The nose of a survey drone's pod comes off to reach the batteries. This part stiffens its open end and locates it on the pod. Datum: pod centre line, z up from the wing's chord plane.

- The nose skin, 0.5 mm thick, and in front a spine at x = 0 are bonded on. Outside, the skin is a rounded oval (exponent 2.5), 192 mm wide, from z = 11 to z = -161. Forward of there its sides and top draw in slightly, while its belly still drops a little.
- The rear face bears flat on the pod's front former, drawn up by a latch on each side at z = -59.
- Two 4 mm dowels, bonded in at x = ±87, z = -75, enter that former.
- Two battery sockets stand through the opening at x = ±70. They are 13 mm wide, from z = -103.5 to -76.5, and their 9 mm wide ears reach from z = -112 to -68.
- Three more things pass through the opening: the front battery pack, strapped on its tray, within x = ±59 and from z = -100 to -20; the packs' leads, out to x = ±66 between z = -47 and -33; and the pod's keel, 3 mm thick at x = 0, down to z = -141.
- 100 a year.

The job is a flat, stiff rim with two accurate holes, so I laser-cut it from 3 mm plywood, which bonds well and needs no tool.

The outline follows the inside of the skin, less 0.16 mm for glue. It is taken, point by point, at whichever face of the ring is smaller, because the nose draws in forward at its sides and top but drops at its belly, and the ring must not press a ridge into a 0.5 mm skin.

The band is about 14 mm wide. That leaves some 4 mm of wood inside each dowel hole and 6 mm outside it, and the opening still clears the battery sockets and their ears. The holes are 4.1 mm, a close fit with room for a film of glue on the 4 mm dowels. Everything further in is cut away: the front pack, its tray and the keel need the room, and the nose carries only air loads.

The part in CadQuery (millimetres):

```python
"""Nose ring, drawn flat: x runs across the pod, y up from the chord plane (the brief's z), and z through the sheet, to the rear.

In the functions for the pod's shape, y runs forward along the pod and z up.
"""

import math
import cadquery as cq

COVER_WALL = 0.5
BOND = 0.16
NOSE_INSET = COVER_WALL + BOND
PLY = 3
POD = [(-670, 26, 23, -26, 2), (-600, 42, 24, -38, 2.1), (-500, 66, 25, -59, 2.4), (-350, 87, 27, -78, 2.5), (-200, 96, 32, -91, 2.5), (0, 101, 45, -114, 2.5),
       (200, 101, 30, -143, 2.5), (355, 96, 11, -161, 2.5), (480, 81, -10, -168, 2.4), (580, 63, -43, -160, 2.3), (640, 37, -83, -143, 2.1), (666, 0, -118, -118, 2)]
NOSE_JOINT = 355
NOSE_TIP = POD[-1][0]
DOWELS = (87, -75)


def smooth(rows, x):
    """The row at x, on curves that pass through the given rows and never overshoot them."""
    rates = [[(v - u) / (b[0] - a[0]) for u, v in zip(a, b)] for a, b in zip(rows, rows[1:])]
    slopes = [rates[0], *([2 * p * q / (p + q) if p * q > 0 else 0 for p, q in zip(a, b)] for a, b in zip(rates, rates[1:])), rates[-1]]
    k = min(max(sum(r[0] <= x for r in rows) - 1, 0), len(rows) - 2)
    h = rows[k + 1][0] - rows[k][0]
    t = (x - rows[k][0]) / h
    return [(1 + 2 * t) * (1 - t) ** 2 * a + t * (1 - t) ** 2 * h * p + t * t * (3 - 2 * t) * b + t * t * (t - 1) * h * q for a, b, p, q in zip(rows[k], rows[k + 1], slopes[k], slopes[k + 1])][1:]


def oval(y, half, top, bottom, full, angle):
    c, s = math.cos(math.radians(angle)), math.sin(math.radians(angle))
    r = (abs(c) ** full + abs(s) ** full) ** (-1 / full)
    return cq.Vector(half * r * c, y, (top + bottom) / 2 + (top - bottom) / 2 * r * s)


def pod_row(y):
    """Rows are blended over the root of the distance from the tip, which makes the nose round."""
    return smooth([(-math.sqrt(NOSE_TIP - r[0]), *r[1:]) for r in POD], -math.sqrt(NOSE_TIP - y))


def on_body(row, y, angle):
    """A point of the body that row(y) gives, and its outward normal."""
    here = row(y)
    point = oval(y, *here, angle)
    around = oval(y, *here, angle + 0.1) - oval(y, *here, angle - 0.1)
    along = oval(y + 0.02, *row(y + 0.02), angle) - oval(y - 0.02, *row(y - 0.02), angle)
    return point, along.cross(around).normalized()


def inside(row, y, angle, inset):
    point, n = on_body(row, y, angle)
    return point - cq.Vector(n.x, 0, n.z) * (inset / (n.x**2 + n.z**2))


def ring(row, y, inset):
    return [inside(row, y, 225 + 15 * k, inset) for k in range(24)]


def former_points(y, thick, inset):
    """Points round the inside of the pod, clear of the skin on both faces of the former."""
    both = zip(ring(pod_row, y - thick / 2, inset), ring(pod_row, y + thick / 2, inset))
    centre = cq.Vector(0, y, sum(pod_row(y)[1:3]) / 2)
    return [(p.x, p.z) for p in (min(two, key=lambda q: (q - centre).Length) for two in both)]


NOSE_RING_Y = NOSE_JOINT + PLY / 2  # the latches draw the ring against the nose former

outer = former_points(NOSE_RING_Y, PLY, NOSE_INSET)
inner = former_points(NOSE_RING_Y, PLY, 15)

result = (
    cq.Workplane("XY")
    .spline(outer, periodic=True, parameters=list(range(len(outer) + 1)), makeWire=True)
    .spline(inner, periodic=True, parameters=list(range(len(inner) + 1)), makeWire=True)
    .pushPoints([(s * DOWELS[0], DOWELS[1]) for s in (1, -1)])
    .circle(2.05)
    .extrude(PLY / 2, both=True)
)
```
